Please design the piston that locks a robot's tool changer by pushing two 4 mm steel balls apart. It slides in a 9.5 mm bore. Take the balls' plane as y = 0: the end cap's face is at y = 13.8 and the bore's blind end at y = −12.8. The wall is relieved within 2.9 mm of the balls' plane, so no seal may rest there.

The balls sit on opposite sides. Their centres must go from 4.95 mm off the axis, released, to 6.29 mm, locked, and then be pressed out with at least 200 N in total. Air at 5.5 bar moves the piston both ways, entering at the centre of each end. If the air fails it must not slip back. A light spring, 5.2 mm outside and 11.3 mm long when released, pushes from the cap toward locked. The O-rings are 7.5 × 1. Greased steel has a friction of 0.1. Yearly need: 800.

The balls press hard on a small spot, so the piston is 440C: turned, its tracks ball-milled, hardened, then ground to 9.44 mm.

Air gives 70.9 mm² × 0.55 = 39 N, and the balls need 200 N, so the final slope must be shallow. It must also stay under the 5.7° friction angle to hold without air. I use 4°. On its own that slope would need 19 mm of stroke, so a 16° ramp does the first 4.3 mm. The balls reach 6.29 mm at 5.8 mm of stroke, and 2.2 mm is left for wear.

Each track has a 3 mm radius, against the ball's 2 mm, and the balls in them keep the piston from turning. It is 18.6 mm long, which puts an O-ring at each end clear of the relief. The spring lies in a 5.5 mm pocket 11.3 mm deep, ending where the tracks still leave about 0.8 mm of wall. A dish in the blind end lets air under it.

The part in CadQuery (millimetres):

```python
"""Piston, drawn released: z is the brief's y, from the balls' plane toward the end cap. The dish lets the air under its end. The balls never leave their tracks, and so keep it from turning."""

from math import cos, radians, sin, tan
import cadquery as cq

RIB_END = 17
BORE_D, BORE_END = 9.5, -12.8
CAP_PLUG_L = 3.2
GROOVE_D = 7.8
GROOVE_W = 1.3
GROOVE_LIP = 0.5
LEAD = 0.2
BALL_D, BALL_IN = 4, 4.95  # unlocked, a ball's centre lies so far from the piston's axis
PISTON_D, PISTON_LOW, DISH_D = 9.44, -4.8, 5
TRACK_R, RAMP_ANGLE, TAPER_ANGLE = 3, 16, 4  # a round track for each ball: an entry ramp, then a self-locking taper
KNEE = 4.3
KNEE_R = 4
STROKE, PISTON_TOP = PISTON_LOW - BORE_END, RIB_END - CAP_PLUG_L
PISTON_GROOVES = (PISTON_LOW + GROOVE_LIP + GROOVE_W / 2, PISTON_TOP - GROOVE_LIP - GROOVE_W / 2)
RAMP_X = BALL_IN - BALL_D / 2 + TRACK_R
KNEE_X = RAMP_X + KNEE * tan(radians(RAMP_ANGLE))
TAPER = tan(radians(TAPER_ANGLE))
SPRING_BORE_D = 5.5
SPRING_L = 11.3


def oring_groove():
    return cq.Workplane("XY").circle(BORE_D / 2).circle(GROOVE_D / 2).extrude(GROOVE_W / 2, both=True)


def track_path():
    """The centre line of a ball track's round section."""
    ramp, taper = radians(RAMP_ANGLE), radians(TAPER_ANGLE)
    t = KNEE_R * tan((ramp - taper) / 2)  # from the knee's corner to each end of its arc
    return (
        cq.Workplane("XZ")
        .moveTo(RAMP_X, 0)
        .lineTo(KNEE_X - t * sin(ramp), KNEE - t * cos(ramp))
        .tangentArcPoint((KNEE_X + t * sin(taper), KNEE + t * cos(taper)), relative=False)
        .lineTo(KNEE_X + (STROKE - KNEE) * TAPER, STROKE)
        .wire()
    )


def track_plane(x, z, angle):
    """A plane square to the track, where it leans outward by the angle."""
    a = radians(angle)
    return cq.Plane(origin=(x, 0, z), xDir=(0, 1, 0), normal=(sin(a), 0, cos(a)))


DISH_DEPTH = DISH_D / 2 / tan(radians(60))

groove, path = oring_groove(), track_path()
track_start = track_plane(RAMP_X, 0, RAMP_ANGLE)
track_end = track_plane(KNEE_X + (STROKE - KNEE) * TAPER, STROKE, TAPER_ANGLE)
track = (
    cq.Workplane(track_start)
    .circle(TRACK_R)
    .sweep(path)
    .union(cq.Workplane(track_start).sphere(TRACK_R))
    .union(cq.Workplane(track_end).sphere(TRACK_R))
)

dish = cq.Solid.makeCone(DISH_D / 2, 0, DISH_DEPTH, cq.Vector(0, 0, PISTON_LOW), cq.Vector(0, 0, 1))
piston = (
    cq.Workplane("XY", origin=(0, 0, PISTON_LOW))
    .circle(PISTON_D / 2)
    .extrude(PISTON_TOP - PISTON_LOW)
    .edges("%CIRCLE")
    .chamfer(LEAD)
    .cut(cq.Workplane(obj=dish))
    .faces(">Z")
    .workplane()
    .hole(SPRING_BORE_D, SPRING_L)
)
for z in PISTON_GROOVES:
    piston = piston.cut(groove.translate((0, 0, z)))
for angle in (0, 180):
    piston = piston.cut(track.rotate((0, 0, 0), (0, 0, 1), angle))

result = piston
```
